Under a racing quadcopter hangs its battery, strapped to a plate that also closes the clamp on the four arms. Design that plate.

- Datum: craft centre. The arms lie on the plate's upper face along both diagonals.
- Eight M3 countersunk screws enter from below, 21 and 39 mm from the centre on each diagonal. Heads are 6 mm wide and 1.7 mm high, and must lie 0.1 mm below the surface, because the battery bears there.
- A 20 mm strap crosses above the plate from side to side, centred, and goes down round both edges to the battery.
- The 220 g battery pulls on the plate with 25 N at full thrust. The craft also lands on it. A crash pushes an outer screw sideways with 271 N, which this plate shares with the one above the arms.
- Dry grass and dust.
- The plate should cost and weigh little; 200 are needed a year.

A head 1.7 mm high that lies 0.1 mm deep needs 1.8 mm of plate, so 1.5 mm sheet is out and I use 2 mm. The countersinks are 6.6 mm wide and leave a land of 0.3 mm around the 3.2 mm holes. The cones centre the plate on its screws.

Phenolic laminate is cheap, light and insulating, which suits a sheet pressed against a battery. It is routed: countersinks and lower chamfer from below, windows and outline from above.

The outline follows the loads. Four lobes of 4 mm radius surround the outer screws, and the edges between them are hollowed. On the lower face the countersinks leave the lobes a rim of only 0.7 mm, less the chamfer, so the sideways push has to be tested. At the sides the hollows narrow the plate to 32.4 mm, where the strap goes round. Four triangular windows take out material between the diagonals, and the arms' lines stay solid. A 0.4 mm chamfer breaks the outer edges where strap and battery rub.

CAD program (CadQuery, mm):

```python
"""Bottom plate."""

import math
import cadquery as cq

BOTTOM_T = 2
QUADRANTS = [(1, -1), (1, 1), (-1, -1), (-1, 1)]  # rotors 1 to 4: rear right, front right, rear left, front left
ARM_SCREWS = (21, 39)  # from the centre, along the arm
CLEAR_HOLE = 3.2
SINK_D = 6.6
PLATE_CHAMFER = 0.4
LOBE_R = 4
LOBE_AT = ARM_SCREWS[1] / math.sqrt(2)
FLANK = (22.2, 7, -6)  # hollow between a lobe and the side
BOTTOM_END = (14, 34, -10)
BOTTOM_WINDOWS = [(13, 7, 6, 90), (13, 7, 6, -90), (14, 7.5, 5.5, 0), (14, 7.5, 5.5, 180)]  # base, apex, half width, turn
WINDOW_R = 0.8


def diagonal(reach):
    """The four points at this distance from the centre, one on each arm."""
    return [(sx * reach / math.sqrt(2), sy * reach / math.sqrt(2)) for sx, sy in QUADRANTS]


CLAMP_HOLES = [p for reach in ARM_SCREWS for p in diagonal(reach)]


def both_sides(half):
    """An outline's right half, from rear to front, followed by its mirror image."""
    return half + [(-x, *rest) for x, *rest in half[::-1] if x]


def band(circles):
    """The outline of a band pulled anticlockwise round circles (x, y, radius): arcs joined by tangents."""
    leaves = []
    for (x0, y0, r0), (x1, y1, r1) in zip(circles, circles[1:] + circles[:1]):
        leaves.append(math.atan2(y1 - y0, x1 - x0) - math.acos((r0 - r1) / math.hypot(x1 - x0, y1 - y0)))
    rim = lambda c, angle: (c[0] + c[2] * math.cos(angle), c[1] + c[2] * math.sin(angle))
    outline = cq.Workplane("XY").moveTo(*rim(circles[0], leaves[-1]))
    for k, circle in enumerate(circles):
        way = math.copysign(1, circle[2])
        sweep = way * ((way * (leaves[k] - leaves[k - 1])) % math.tau)
        if k > 0:
            outline = outline.lineTo(*rim(circle, leaves[k - 1]))
        outline = outline.threePointArc(rim(circle, leaves[k - 1] + sweep / 2), rim(circle, leaves[k]))
    return outline.close()


def triangles(windows):
    """Lightening windows with the round corners that a cutter leaves."""
    return [
        cq.Workplane("XY")
        .polyline([(-half, base), (half, base), (0, apex)])
        .close()
        .extrude(BOTTOM_T)
        .edges("|Z")
        .fillet(WINDOW_R)
        .rotate((0, 0, 0), (0, 0, 1), turn)
        for base, apex, half, turn in windows
    ]


def lobes():
    """The right side of both clamping plates: rear lobe, flank, front lobe."""
    x, y, r = FLANK
    return [(LOBE_AT, -LOBE_AT, LOBE_R), (x, -y, r), (x, y, r), (LOBE_AT, LOBE_AT, LOBE_R)]


def bottom_outline():
    x, y, r = BOTTOM_END
    return band(both_sides([(x, -y, r), *lobes(), (x, y, r)]))


plate = bottom_outline().extrude(BOTTOM_T).faces("|Z").edges().chamfer(PLATE_CHAMFER)
for window in triangles(BOTTOM_WINDOWS):
    plate = plate.cut(window)
plate = (
    plate.faces("<Z")
    .workplane(origin=(0, 0, 0))
    .pushPoints(CLAMP_HOLES)
    .cskHole(CLEAR_HOLE, SINK_D, 90)
)

result = plate
```
